A heat sink closes a window in the wall of a drone's hull from outside. Design the seal between them, for IP54.

Datum: middle of the sink, in the wall's plane.

- Window corners, mm: (−32.7, −26.5), (30.5, −26.5), (36.8, −15), (36.8, 15), (30.5, 26.5), (−32.7, 26.5).
- A groove in the wall runs round it, 3.4 mm wide and 1 mm deep, its centreline 2.5 mm outside the window's edge.
- The sink is flat and bears on the wall.
- It is held only at four points, on an 81 × 50 mm rectangle, and the wall is printed plastic. Closing force must stay low.
- These points pass through holes in the wall, outside the groove. At each, a rubber washer on the wall's inside seals the hole and draws wall and sink together.
- The sink runs about 33 K above air of up to 40 °C.
- 150 a year.

Four widely spaced screws on a thin plastic wall cannot press a solid rubber seal evenly; the wall would bow between them. Closed-cell foam seals at a much lower force, so I cut the ring from 1.5 mm foam sheet. The sink stands at up to 40 + 33 = 73 °C, where polyethylene or PVC foam takes a lasting set and stops pressing, so the sheet must be closed-cell silicone foam.

In the 1 mm groove it is squeezed by a third. If the wall bows 0.1 mm away from the sink, (1.5 − 1.1) / 1.5 = 27 % of squeeze is left.

The strip is 2.6 mm wide and follows the groove's centreline. That leaves 0.4 mm on each side for the foam to spread and for laying it in by hand. The ring is one piece without a joint, because a joint would be the first place to leak. Its six corners are rounded with the groove.

The part in CadQuery (millimetres):

```python
"""Power gasket."""

import cadquery as cq

GASKET_W = 2.6
SINK_GROOVE = 2.5
SINK_GASKET_T = 1.5
POWER_WINDOW = [(-32.7, -26.5), (30.5, -26.5), (36.8, -15), (36.8, 15), (30.5, 26.5), (-32.7, 26.5)]  # the window's corners


def window_band(window, width, thickness):
    outer, inner = (
        cq.Workplane("XY").polyline(window).close().offset2D(by, "arc").extrude(thickness)
        for by in (SINK_GROOVE + width / 2, SINK_GROOVE - width / 2)
    )
    return outer.cut(inner)


window = POWER_WINDOW

gasket = window_band(window, GASKET_W, SINK_GASKET_T)

result = gasket
```
